The camera head of a classroom robot car is split down its middle into two shells. A coloured face piece closes the recess round the lens and bridges the split.

Datum: the lens axis at the lens's front; depths run rearward.
- Lens: 14 mm across. Nothing may stand ahead of its front or cut into its view.
- Recess: its upper lip lies 8.3 mm above the axis at the middle and 10.6 mm at 17 mm to the side; its lower lip 9 mm below, and 10 mm at the side. Its back is deepest 0.8 mm above the axis, 17 mm at the middle, and slopes forward from there to 12.4 mm deep at the upper lip and 5 mm at the lower.
- Each shell has a notch beside the lens, from 0.7 mm below to 3.7 mm above the axis. Its outer wall is 8.9 mm from the middle, and it grips from about 15 mm deep, with free room behind it to 20.5 mm.
- It goes in by thumb and stays through knocks, yet must be prised out whenever the head is opened. No screws, no glue.
- 2,000 a year.

A thin coloured shell with its own fastening is a natural moulding: ABS, 1.3 mm thick, drawn along the lens axis so that the prongs need no slides.

Two prongs beside the lens push into the shells' notches. Each is 1.3 mm thick and 4.6 mm high where the grip begins, slightly higher than its notch. Its upper and lower edges are sharp and crush by about 0.1 mm, which gives a firm hold without close tolerances. The tips are tapered to find the notches. The prongs start 7.4 mm from the middle and so clear the 14 mm lens.

The front has a flat facet on each side of the middle, swept back, and a side facet beyond it with the edge between them rounded to 1.5 mm. At the axis the face lies about 3.8 mm behind the lens's front, so it stays out of view. The lens hole is 14.5 mm, and the edges stand 0.1 mm off the recess's lips.

CAD program (build123d, mm):

```python
"""Visor. It is pushed in from the front on two prongs, and is prised out again to open the head.

x runs rearward, y to the head's right and z up; the lens's front lies at x = -30.5, and its axis at y = 0, z = 35.2.
"""

from math import radians, tan
from build123d import *

CUT = Mode.SUBTRACT
CORE_DRAFT = 0.6
LEAD_IN = 0.3
LENS_Z = 35.2
LENS_D = 14
BROW_LOW = (-28.5, 0, 43.5)
RECESS_LIPS = [(BROW_LOW, (-19, 0, 43.5), (-19, 17, 45.8)), ((-30, 0, 26.2), (-25.5, 0, 26.2), (-25.5, 17, 25.2))]
RECESS_BACK = [((-19, 0, 45), (-13.5, 0, 36), (-12.5, 17, 36)), ((-13.5, 0, 36), (-25.5, 0, 26.2), (-25.5, 17, 25.2))]
VISOR_TOP, VISOR_LOW = (-20, 15.5, 45.5), (-26, 14.5, 25.5)
VISOR_FACE = [(VISOR_TOP, VISOR_LOW, (-29.3, 0, 26.3)), (VISOR_TOP, VISOR_LOW, (-13, 16.5, 36))]
VISOR_WALL, VISOR_GAP, VISOR_BLEND = 1.3, 0.1, 1.5
PRONG_Y, PRONG_Z, PRONG_GRIP_X, PRONG_END = (7.4, 8.7), (34.4, 39), -15, -10.6  # a prong of the visor beside the lens, where its shell grips it


def outline(points, plane=Plane.XY, radius=0):
    """A closed polygon on a plane, its corners rounded if a radius is given."""
    with BuildSketch(plane) as sketch:
        with BuildLine():
            Polyline(*points, close=True)
        make_face()
        if radius:
            fillet(sketch.vertices(), radius)
    return sketch.sketch


def block(x, y, z, mode=Mode.ADD):
    """A box between two values on each axis."""
    with Locations((min(x), min(y), min(z))):
        Box(abs(x[1] - x[0]), abs(y[1] - y[0]), abs(z[1] - z[0]), align=Align.MIN, mode=mode)


def boss(d, start, end, draft=0, mode=Mode.ADD):
    """A round boss or hole, d across at its start, that narrows toward its end by the draft."""
    way = Vector(end) - Vector(start)
    with Locations(Plane(start, z_dir=way)):
        if draft:
            Cone(d / 2, d / 2 - way.length * tan(radians(draft)), way.length, align=(Align.CENTER, Align.CENTER, Align.MIN), mode=mode)
        else:
            Cylinder(d / 2, way.length, align=(Align.CENTER, Align.CENTER, Align.MIN), mode=mode)


def facet_plane(corners, inside, inset=0):
    """The plane through three corners, facing away from a point inside and set in by the inset."""
    a, b, c = map(Vector, corners)
    normal = (b - a).cross(c - a).normalized()
    normal = normal if normal.dot(a - Vector(inside)) > 0 else -normal
    return Plane(a - normal * inset, z_dir=normal)


def faceted(facets, inside, inset=0):
    """The right half of a faceted body: a block trimmed by one plane for each facet."""
    with BuildPart() as body:
        block((-40, 30), (0, 25), (0, 65))
        for corners in facets:
            split(bisect_by=facet_plane(corners, inside, inset), keep=Keep.BOTTOM)
    return body.part


IN_RECESS = (-22, 5, 36)


def prong_section(x, lead_in=0):
    """Its sharp upper and lower edges crush in the shell's notch."""
    lean = (x - PRONG_GRIP_X) * tan(radians(CORE_DRAFT))
    y0, y1, z0, z1 = PRONG_Y[0] + lean, PRONG_Y[1] - lean, PRONG_Z[0] + lean + lead_in, PRONG_Z[1] - lean - lead_in
    middle, bevel = sum(PRONG_Y) / 2, (y1 - y0) / 2
    return outline([(middle, z0), (y1, z0 + bevel), (y1, z1 - bevel), (middle, z1), (y0, z1 - bevel), (y0, z0 + bevel)], Plane.YZ.offset(x))


with BuildPart() as prong:
    loft([prong_section(-27), prong_section(PRONG_END - 1.5), prong_section(PRONG_END, 2 * LEAD_IN)], ruled=True)
    add(faceted(VISOR_FACE, IN_RECESS, VISOR_WALL / 2), mode=Mode.INTERSECT)
with BuildPart() as visor:
    add(faceted(VISOR_FACE, IN_RECESS))
    fillet(visor.edges().sort_by_distance((Vector(VISOR_TOP) + Vector(VISOR_LOW)) / 2)[0], VISOR_BLEND)
    add(faceted(RECESS_LIPS, IN_RECESS, VISOR_GAP), mode=Mode.INTERSECT)
    add(faceted(RECESS_BACK, IN_RECESS), mode=Mode.INTERSECT)
    add(faceted(VISOR_FACE, IN_RECESS, VISOR_WALL), mode=CUT)
    add(prong.part)
    mirror(about=Plane.XZ)
    boss(LENS_D + 0.5, (-32, 0, LENS_Z), (-15, 0, LENS_Z), CORE_DRAFT, CUT)

result = visor.part
```
